This link joins the yaw and roll motors of a drone's camera gimbal. Datum: where the upright yaw axis z meets the level roll axis x, forward positive.

Yaw motor: rotating face at z = 68 mm, looking down, with a 10 mm stub and four M2.5 on a 19 mm circle. A fixed housing of 38 mm bore surrounds it down to z = 63.

Roll motor: 35 mm across, 20 mm long, its base at x = -55, four M2.5 on a 26 mm circle, shaft forward.

The camera fork turns about x within a radius of 52 mm from x = 0 to 41, 50 at x = -17, and 31 at x = -36.5. Behind x = -35 it also stays outside a radius of 21 mm.

Three lead bundles, up to 1.8 mm thick, run from the yaw shaft's bore to the roll motor's base, and two of them on through its shaft. One 7 x 2.8 mm plug must pass beside two leads. Nothing may show or chafe.

A landing puts 105 N on the head, 10 mm ahead of the yaw axis. 150 a year.

The link must reach round a swinging fork and hide its leads, so it is hub, sloping arm, post and motor cup in one. Milling that from solid wastes most of the block; I cast it in A356 and machine only the seats and holes.

The hub's underside is at z = 58, 6 mm above the fork. From there the arm falls at 35 degrees, which stays above the fork's taper. It is 17 mm wide and 6.5 mm deep, with an open channel of 5.5 mm for three leads abreast. A 1.5 mm cover can close it. At the cover's lower screw hole, 105 N at some 60 mm gives about 85 MPa, which T6-treated A356 bears.

The post's passage is 11 x 4 mm. Its bare edges would chafe the leads, so a silicone sleeve with a 0.4 mm wall is glued in. That leaves 10.2 x 3.2 mm, where the plug passes beside two leads, one set slantwise over the other. The cup surrounds the roll motor and centres it in a 35.1 mm seat, 2 mm deep. Behind its 3.5 mm floor is a room where the leads turn forward. Three bosses there take a rear cover.

The model, in OpenSCAD:

```openscad
// Yaw arm.

$fn = 96;
eps = 0.01;

PITCH = 0.4;  // M2
CLEAR = 2.9;  // M2.5
LEAD_IN = 0.4;
BLEND = 1.5;
PLATE = 2;
Z_BELLY = 254;
DAMPER_GAP = 12;
GIMBAL_POST = 45;
Z_FIXED_PLATE = Z_BELLY - GIMBAL_POST - PLATE;
Z_FLOATING_PLATE = Z_FIXED_PLATE + PLATE + DAMPER_GAP;
SERVO_D = 35;
SERVO_H = 20;
SERVO_BASE_PCD = 26;
SERVO_BELL_PCD = 19;
SERVO_SHAFT = 10;
BASE_SEAT_D = SERVO_D + 0.1;
BASE_SEAT_L = 2;
SHAFT_SEAT_D = SERVO_SHAFT + 0.1;
SHAFT_SEAT_L = 3;
HEAD_SEAT_D = 5;
SERVO_WALL = 3.5;
LEAD_HOLE = 18;
HOUSING_H = 42;
HOUSING_SEAT = 25;
Z_ROLL = 116;
YAW_HUB_D = 36;
YAW_HUB_LOW = 58;
YAW_HEADS = 61;
YAW_HUB_TOP = Z_FLOATING_PLATE - HOUSING_H + HOUSING_SEAT - SERVO_H - Z_ROLL;
SLOPE_AT = [-17, 62];
SLOPE_ANGLE = 35;
SLOPE_W = 17;
SLOPE_T = 8;
COVER_T = 1.5;
SLOPE_WAY_W = 5.5;
SLOPE_WAY_DEPTH = 5;
HUB_WAY_Z = 59.7;
SLOPE_SCREWS = [[-10, 5.3], [-44, -5.3]];
POST_BACK = -64;
POST_FRONT = -53;
POST_WAY = [-62.5, -58.5];
POST_WAY_W = 11;
CUP_D = 39;
CUP_BORE = 36;
CUP_ROOM = 35;
CUP_BACK = -68.5;
CUP_SEAT = -55;
CUP_MOUTH = CUP_SEAT + SERVO_H - 0.6;
CUP_SCREWS = [[-15.5, 0], [15.5, 0], [0, -15.5]];
CUP_THREAD = 5;
CENTRE = [[0, 0]];

function ring(d, count, start = 0) =
    [for (k = [0 : count - 1]) let (a = start + 360 * k / count) d / 2 * [cos(a), sin(a)]];

function arc(r, centre, from, to, steps = 16) =
    [for (k = [0 : steps]) let (a = from + (to - from) * k / steps) centre + r * [cos(a), sin(a)]];

BASE_HOLES = ring(SERVO_BASE_PCD, 4, 45);
BELL_HOLES = ring(SERVO_BELL_PCD, 4, 45);

function under_slope(x, depth) =
    [x, SLOPE_AT[1] + (x - SLOPE_AT[0]) * tan(SLOPE_ANGLE) - depth / cos(SLOPE_ANGLE)];

function slope_at_height(z, depth) =
    [SLOPE_AT[0] + (z - under_slope(SLOPE_AT[0], depth)[1]) / tan(SLOPE_ANGLE), z];

// Sketch x and y become y and z, heights run along x.
module along_x() {
    rotate([90, 0, 90]) children();
}

// The outer face of the yaw arm's cover.
module on_slope() {
    translate([SLOPE_AT[0], 0, SLOPE_AT[1]]) rotate([0, -SLOPE_ANGLE, 0]) children();
}

module rod(d, a, b, spots = CENTRE) {
    for (p = spots)
        translate([p[0], p[1], a]) cylinder(d = d, h = b - a);
}

// The channel for the leads: along the hub, down the slope and through the post.
module yaw_arm_way() {
    rotate([90, 0, 0])
        linear_extrude(SLOPE_WAY_W, center = true)
            polygon([
                [POST_WAY[0], 14],
                [POST_WAY[1], 14],
                under_slope(POST_WAY[1], SLOPE_WAY_DEPTH),
                slope_at_height(HUB_WAY_Z, SLOPE_WAY_DEPTH),
                [2.5, HUB_WAY_Z],
                [2.5, 120],
                [POST_WAY[0], 120]
            ]);
    // a plug passes here beside two leads
    translate([(POST_WAY[0] + POST_WAY[1]) / 2, 0, 14])
        linear_extrude(120 - 14)
            offset(r = 1)
                square([POST_WAY[1] - POST_WAY[0] - 2, POST_WAY_W - 2], center = true);
}

module slope() {
    rotate([90, 0, 0])
        linear_extrude(SLOPE_W, center = true)
            offset(r = -4) offset(delta = 4)
                polygon([
                    [POST_BACK, 12],
                    [POST_FRONT, 12],
                    under_slope(POST_FRONT, SLOPE_T),
                    slope_at_height(YAW_HUB_LOW + 1, SLOPE_T),
                    under_slope(-14, COVER_T),
                    under_slope(POST_BACK, COVER_T)
                ]);
}

module hub() {
    step = YAW_HUB_LOW + 5;
    neck = SERVO_BELL_PCD / 2 + 3.5;
    rotate_extrude()
        polygon(concat(
            [[0, YAW_HUB_LOW], [YAW_HUB_D / 2, YAW_HUB_LOW], [YAW_HUB_D / 2, step]],
            arc(BLEND, [neck + BLEND, step + BLEND], 270, 180),
            [[neck, YAW_HUB_TOP], [0, YAW_HUB_TOP]]
        ));
}

// The fillet around the foot of the post, where it stands on the cup.
module post_blend() {
    r = CUP_D / 2;
    y = SLOPE_W / 2 + BLEND;
    z = sqrt(pow(r + BLEND, 2) - y * y);
    along_x() intersection() {
        rotate_extrude()
            polygon(concat(
                [[r - 1, POST_BACK - BLEND]],
                arc(BLEND, [r + BLEND, POST_BACK - BLEND], 180, 90),
                arc(BLEND, [r + BLEND, POST_FRONT + BLEND], 270, 180),
                [[r - 1, POST_FRONT + BLEND]]
            ));
        translate([0, 0, POST_BACK - 2 * BLEND])
            linear_extrude(POST_FRONT - POST_BACK + 4 * BLEND)
                for (side = [0, 1])
                    mirror([side, 0])
                        polygon(concat(
                            [[-1, r - 3.5], [-1, r + 3], [SLOPE_W / 2, r + 3]],
                            arc(BLEND, [y, z], 180, 180 + atan2(z, y))
                        ));
    }
}

// The space behind the roll motor, around the bosses of the cup's screws.
module room() {
    offset(r = 1) offset(delta = -1)
        difference() {
            circle(d = CUP_ROOM);
            for (p = CUP_SCREWS)
                translate(p) circle(d = 5.5);
        }
}

// Hub, sloping arm and roll motor cup; the yaw axis is z and the roll axis x.
module yaw_arm_body() {
    difference() {
        union() {
            slope();
            hub();
            along_x() rod(CUP_D, CUP_BACK, CUP_MOUTH);
            post_blend();
        }
        along_x() {
            rod(CUP_BORE, CUP_SEAT + BASE_SEAT_L, CUP_MOUTH + eps);
            rod(BASE_SEAT_D, CUP_SEAT, CUP_MOUTH + eps);
            translate([0, 0, CUP_BACK - eps])
                linear_extrude(CUP_SEAT - SERVO_WALL - CUP_BACK + eps)
                    room();
            rod(LEAD_HOLE, CUP_BACK - eps, CUP_MOUTH + eps);
        }
        yaw_arm_way();
    }
}

difference() {
    yaw_arm_body();
    rod(SHAFT_SEAT_D, YAW_HUB_TOP - SHAFT_SEAT_L, YAW_HUB_TOP + eps);
    rod(CLEAR, YAW_HUB_LOW, YAW_HUB_TOP + eps, BELL_HOLES);
    rod(HEAD_SEAT_D, YAW_HUB_LOW - 1, YAW_HEADS, BELL_HOLES);
    along_x() {
        rod(CLEAR, CUP_SEAT - SERVO_WALL - eps, CUP_SEAT + eps, BASE_HOLES);
        // A chamfer at the mouth of the cup.
        translate([0, 0, CUP_MOUTH - LEAD_IN])
            cylinder(r1 = CUP_BORE / 2, r2 = CUP_BORE / 2 + LEAD_IN + eps, h = LEAD_IN + eps);
        // Blind threads, with the tap drill three pitches deeper.
        rod(2 - PITCH, CUP_BACK - eps, CUP_BACK + CUP_THREAD + 3 * PITCH, CUP_SCREWS);
        rod(2, CUP_BACK - eps, CUP_BACK + CUP_THREAD, CUP_SCREWS);
    }
    on_slope() rod(2, -SLOPE_T - eps, -COVER_T + eps, SLOPE_SCREWS);
}
```
